The heated barrel of a robot-carried extruder sits in a sheet guard that is open on one long side. A cover is wanted for that side, which also keeps the leads in order.

Datum: the guard's drive end and its centre line.

- The guard is 59 wide outside and 298 long.
- At each end stands a frame, 8 thick, with two M4 threads 15 either side of the centre line and 4 in from the guard's end. The frame at the drive end is earthed.
- Heater leads (230 V) run along the inside at 17 to one side, probe leads at 8 to the other. Both must be tied down at 124 and 216 with steel ties 4.6 wide, each bundle up to 7 wide.
- The robot's face is 15 from the guard's edge.
- No opening over 12.5; no load but handling; warm.
- 150 a year.

This is a flat plate, 59 × 298, flush with the guard on all sides. It joins the two end frames, so I make it 3 mm aluminium: stiff enough over 298 mm, light on a robot, and untroubled by warmth. Laser cutting gives outline, holes and slots in one pass, with only brushing to follow.

Four 4.5 holes take the M4 screws. With mains leads strapped to it, the plate must be earthed: the two screws at the drive end clamp it to the earthed frame. So it stays bare, without paint or anodising, and its bond to earth is measured before the mains is first switched on.

The leads are tied straight to the plate, which saves clips and separate screws. Each tie passes through a pair of slots, 3 wide and 8.6 long, so a 4.6 band threads in easily. The slots of a pair are 10 apart, which leaves a web of 7 under the bundle, as wide as the bundle itself. Two lanes with two ties each make eight slots, and at least 18 stays free between mains and probe leads. At 3 mm the slots are far too narrow for a finger.

CAD program (CadQuery, mm):

```python
"""Back plate. X across from the centre line, Y along the guard from its drive end; the slots take the leads' ties"""

import cadquery as cq


def both_sides(*points):
    return [(side * x, y) for x, y in points for side in (-1, 1)]


CLEAR = {3: 3.4, 4: 4.5, 5: 5.5, 6: 6.6}
Y_SHROUD = 124
Y_SHROUD_END = 422
SHROUD_HALF = 29.5
SHROUD_L = Y_SHROUD_END - Y_SHROUD
SHROUD_SCREW_IN = 4
BACK_T = 3
BACK_SCREW_X = 15
TIE_W = 4.6
LEAD_TIE_W = 7
LANES = (-8, 17)
Y_LEAD_TIES = (248, 340)

result = (
    cq.Workplane("XY")
    .box(2 * SHROUD_HALF, SHROUD_L, BACK_T, centered=(True, False, False))
    .faces(">Z")
    .workplane(origin=(0, 0, 0))
    .pushPoints(both_sides((BACK_SCREW_X, SHROUD_SCREW_IN), (BACK_SCREW_X, SHROUD_L - SHROUD_SCREW_IN)))
    .hole(CLEAR[4])
    .faces(">Z")
    .workplane(origin=(0, 0, 0))
    .pushPoints([(x + side * (LEAD_TIE_W + BACK_T) / 2, y - Y_SHROUD) for x in LANES for side in (-1, 1) for y in Y_LEAD_TIES])
    .slot2D(TIE_W + 1 + BACK_T, BACK_T, 90)
    .cutThruAll()
)
```
